- Sliding middle piece of a toy's safety clutch: it passes torque from a gear wheel to a pinion and lets go at about 0.1 N m, either way.
- Datum: the wheel's back, z 0, on a common 2.5 mm shaft; mm.
- Wheel: a cup with a 14.9 bore and 17.3 outside, its rim at z 7.2. Four slots through its wall, 2.6 wide, run from the rim down to z 4.2. A 5.2 hub inside reaches z 5.2.
- Pinion: a disc with its face at z 7.6. Eight teeth stand 0.95 out of it toward the wheel, between radii 5.4 and 6.8, with flanks at 35° to the face.
- Spring: 7 outside, standing at z 1.2. It gives 13 N at 5.25 long and 17 N when pressed 1 further.
- Greased, indoors, 200,000 a year.

Eight teeth like the pinion's give 17 × 6.1 × tan(35° + 8.5°) = 98 N mm, taking friction at 0.15. The lugs rub in their slots as the dog backs off: that adds 0.15 × 4 × 3.4 = 2 N to the spring's 17 and brings the slip torque to 110 N mm, still about 0.1 N m. Equal flanks make it the same both ways.

The body is a disc 14.5 mm across and 1.3 mm thick, free to slide in the cup. Four lugs, 2.4 mm wide, run in the slots and carry about 3.4 N each. When the teeth ride over, the dog backs off 0.9 mm, and the lugs still clear the slots' ends by 0.2 mm.

The spring needs its full 5.25 mm, so its seat is sunk into the dog and ends at z 6.45. A 9.8 mm collar inside the ring of teeth gives that seat a 1 mm floor and stops 0.15 mm short of the pinion.

It slides under load, so I take acetal. It draws from a two-plate mould and is gated on the end of a lug, away from the teeth.

The model, in CadQuery:

```python
"""Clutch dog. It slides in the wheel's cup, so that no loaded gear has to move."""

import math
import cadquery as cq

PLAY = 0.25
PIN_D = 2.5
PIN_HOLE_D = PIN_D + PLAY

WEB_T, CUP_R, DOG_Z, DOG_T, DOG_LUG_W = 1.2, 7.4, 5.3, 1.3, 2.4
RATCHET_H = 1
RATCHET_TEETH = 8
RATCHET_FLANK = 35
SPRING_D = 7
SPRING_FITTED = 5.25


def ratchet(base):
    """A ring of greased face teeth with radial flanks: they ride over each other at about 0.1 N m."""
    half = lambda r, h: r * math.tan(math.pi / RATCHET_TEETH / 2) - (h - RATCHET_H / 2) / math.tan(math.radians(RATCHET_FLANK)) - 0.04
    low, high = -0.1, RATCHET_H - 0.05
    inner, outer = [
        [(r, s * half(r, h), base + h) for h, s in ((low, -1), (low, 1), (high, 1), (high, -1))]
        for r in (5.4, 6.8)
    ]
    sides = [(inner[k - 1], inner[k], outer[k], outer[k - 1]) for k in range(4)]
    faces = [
        cq.Face.makeFromWires(cq.Wire.makePolygon([cq.Vector(*p) for p in f], close=True))
        for f in (inner, outer, *sides)
    ]
    tooth = cq.Workplane(obj=cq.Solid.makeSolid(cq.Shell.makeShell(faces)))
    return [tooth.rotate((0, 0, 0), (0, 0, 1), 360 * k / RATCHET_TEETH) for k in range(RATCHET_TEETH)]


seat = WEB_T + SPRING_FITTED
lug_span = 2 * (CUP_R + 1.1)
floor = cq.Workplane("XY", origin=(0, 0, DOG_Z))

dog = (
    floor.circle(CUP_R - 0.15).extrude(DOG_T)
    .union(floor.circle(9.8 / 2).extrude(seat + 1 - DOG_Z))
    .union(floor.rect(lug_span, DOG_LUG_W).extrude(DOG_T))
    .union(floor.rect(DOG_LUG_W, lug_span).extrude(DOG_T))
)
for tooth in ratchet(DOG_Z + DOG_T):
    dog = dog.union(tooth)

dog = (
    dog.cut(floor.circle((SPRING_D + 0.4) / 2).extrude(seat - DOG_Z))
    .cut(floor.circle(PIN_HOLE_D / 2).extrude(10 - DOG_Z))
)

result = dog
```
